An 18 mm torch cable passes through the hollow last joint of a welding robot. The joint's input gear spins round it at up to 3,000 rpm, with a bore of 35 mm, and must never touch the cable. A guard tube is wanted that turns slowly with the tool flange. The flange has a 32.1 mm seat, 4 mm long with a 0.5 mm chamfer at its mouth, that ends at a shoulder with a 30 mm bore; from that shoulder the tube reaches back toward a fixed liner. The liner's tip is 29.4 mm across; it starts 65.5 mm from the shoulder and sticks out 4.5 mm toward it. The tube should cover that tip without rubbing. Only the cable's light touch loads it. Forty a year.

Between a cable that needs room and a gear bore of 35 mm, the wall has to be thin. I use stainless tube, 32 x 1 mm, cut to length. Such tube can be 0.16 mm or more over size, too big for the seat, and its bore varies as well, so both ends are faced square and finished on the lathe: the glued one to 32.0 mm outside over 4 mm, the free one to at least 30.0 mm inside over 5 mm. Its 30 mm bore leaves the cable 6 mm on each side and runs flush with the flange's bore, and the outside stays 1.5 mm clear of the fast gear.

The length is 64.5 mm. That stops 1 mm short of the liner's shoulder and covers 3.5 mm of its tip, with 0.3 mm of air all round, so the cable never meets the tube's edge.

There is no room for screws or a flange, so it is glued into the seat against the shoulder. Clear of the chamfer, the joint has π x 32 x 3.5 = 352 mm² of area, plenty when only the cable's rubbing pulls on it. But so short a seat doesn't hold the tube straight: its 0.1 mm of play lets the far end lean 0.1 x 61 / 3.5 = 1.7 mm, into the liner's tip and the fast gear. So while the glue sets, the tube is held against the shoulder and its free end is trued to the flange's axis, to 0.2 mm on a dial gauge over a full turn. That is 0.1 mm off centre, and leaves 0.2 mm of air at the tip.

The part in build123d (millimetres):

```python
"""Flange sleeve. A thin tube, glued into the tool flange; its other end turns round the liner's tip.

z = 0 is the free end, at the liner; the end at the flange's shoulder lies on z = 64.5.
"""

from collections import namedtuple
from build123d import *

BASED = (Align.CENTER, Align.CENTER, Align.MIN)
Sleeve = namedtuple("Sleeve", "bore od seat length")  # it keeps the cable off the fast input gear; seat is the bore in the flange
J6_SLEEVE = Sleeve(30, 32, 32.1, 64.5)
HERE = Location()


def rod(d, z0, z1, places=(HERE,), mode=Mode.ADD):
    with Locations(*[place * Pos(0, 0, z0) for place in places]):
        Cylinder(d / 2, z1 - z0, align=BASED, mode=mode)


def bore(d, z0, z1, places=(HERE,)):
    if places:
        rod(d, z0, z1, places, Mode.SUBTRACT)


inside = J6_SLEEVE.bore
outside = J6_SLEEVE.od
width = J6_SLEEVE.length

with BuildPart() as race:
    rod(outside, 0, width)
    bore(inside, 0, width)

result = race.part
```
